- Keeps dust and splashing water (IP54) out of a robot arm's shoulder, under a screwed-on plastic cover.
- Datum: centre of the cover's oval, on the casting's flat seat.
- Cover rim: 132 × 102 mm, end radius 43, flank radius 80; its wall is 2.2 mm thick.
- The seat runs 4.5 mm inward from that outline. A pocket wall stands 0.4 mm outside it.
- The cover's feet stand on the seat and fix the gap under the rim at 1.35 mm. They begin 3.5 mm inside the outline.
- Three M3 screws at (23, ±40) and (−58.5, 0), only lightly tightened.
- The cover comes off for service; the seal should stay in place.
- 600 a year.

Three lightly tightened screws cannot press a hard seal flat between them, so the seal has to be soft. I choose closed-cell EPDM foam, which takes up hardly any water, with an adhesive back that keeps it on the casting when the cover comes off.

The sheet is 2 mm thick. In the 1.35 mm gap it is squeezed by 0.65 mm, about a third. The feet set that squeeze, not the person with the screwdriver.

The outside follows the cover's rim exactly, 132 × 102 mm. The band is 3.2 mm wide: it covers the 2.2 mm wall with 1 mm to spare and ends 0.3 mm before the feet, which must stand on the casting itself. It passes outside all three screws, so it needs no holes and stays one plain closed ring. Die cutting makes that in one stroke with a simple steel-rule tool.

CAD program (CadQuery, mm):

```python
"""Shoulder gasket."""

import math
import cadquery as cq

LENGTH = 132
WIDTH = 102
GASKET = 2
GASKET_WIDTH = 3.2


def oval_arcs(grow):
    """The cover's outline, grown all round: the point at which the end and flank arcs meet."""
    a, b = LENGTH / 2, WIDTH / 2
    end = round(1.08 * b * b / a)
    flank = (a * a + b * b - 2 * a * end) / (2 * (b - end))
    way = math.atan2(flank - b, a - end)
    return a - end + math.cos(way) * (end + grow), math.sin(way) * (end + grow)


def oval(grow=0.0):
    x, y = oval_arcs(grow)
    a, b = LENGTH / 2 + grow, WIDTH / 2 + grow
    return (
        cq.Workplane("XY")
        .moveTo(x, -y)
        .threePointArc((a, 0), (x, y))
        .threePointArc((0, b), (-x, y))
        .threePointArc((-a, 0), (-x, -y))
        .threePointArc((0, -b), (x, -y))
        .close()
    )


result = oval().extrude(GASKET).cut(oval(-GASKET_WIDTH).extrude(GASKET))
```
